Splashed soil and water must stay out of a robot's hull where a removable switch panel closes it. The panel is 1.9 mm steel, 196 x 244 mm with 6 mm corners. The plate behind has a window of 166 x 224 mm with 8 mm corners on the same centre, and four M4 screws pass at 90 mm to each side and 110 mm above and below that centre. With the screws set, panel and plate stand 2 mm apart. The panel comes off for service, and its seal must survive that. Two panels a vehicle make 60 seals a year.

I fill the 2 mm gap with closed-cell foam 3 mm thick, so it is squeezed by a third. That takes up a slightly wavy coated plate, and closed cells don't soak up water. The foam must be a soft grade that presses with no more than 20 kPa at that squeeze, because the panel is held only at its corners and bows. Each side then carries 15 x 0.02 = 0.3 N/mm over the 220 mm between its screws. Half the panel's width, with 98 x 1.9³ / 12 = 56 mm⁴, would bow 0.8 mm under that; the foam eases as the panel lifts, and it settles at about 0.5 mm. Halfway up the sides 0.5 mm of squeeze is left, a sixth of the foam, which still shuts out splashes. A firm foam of 75 kPa would keep hardly 0.1 mm there.

The outline follows the panel and the opening follows the window, which leaves a frame 15 mm wide at the sides and 10 mm at top and bottom. The screws go through the sides of the frame in 4.5 mm holes, with 5.9 mm of foam left toward the window. They also hold the gasket in place, so it needs no glue and comes away with the panel. I cut it in one piece, without joints that could leak. A laser does that from sheet, and 60 a year don't call for a cutting die. The sheet must be EPDM without neoprene: neoprene and PVC foams give off hydrogen chloride in the beam.

The model, in CadQuery:

```python
"""Panel gasket, as thick as when free. y is the height above the ground, so the panel's centre lies at y = 216."""

import cadquery as cq

CLEAR = {3: 3.4, 4: 4.5, 5: 5.5, 6: 6.6, 8: 9, 10: 11}
PANEL_W, PANEL_H, PANEL_Z, PANEL_WINDOW = 196, 244, 216, (166, 224)
GASKET_T = 3
PANEL_SCREWS = [(x, PANEL_Z + z) for x in (-90, 90) for z in (-110, 110)]


def make_panel_gasket():
    window = (
        cq.Workplane("XY", origin=(0, PANEL_Z, 0))
        .rect(*PANEL_WINDOW)
        .extrude(GASKET_T)
        .edges("|Z")
        .fillet(8)
    )
    return (
        cq.Workplane("XY", origin=(0, PANEL_Z, 0))
        .rect(PANEL_W, PANEL_H)
        .extrude(GASKET_T)
        .edges("|Z")
        .fillet(6)
        .cut(window)
        .faces(">Z")
        .workplane(origin=(0, 0, 0))
        .pushPoints(PANEL_SCREWS)
        .hole(CLEAR[4])
    )


result = make_panel_gasket()
```
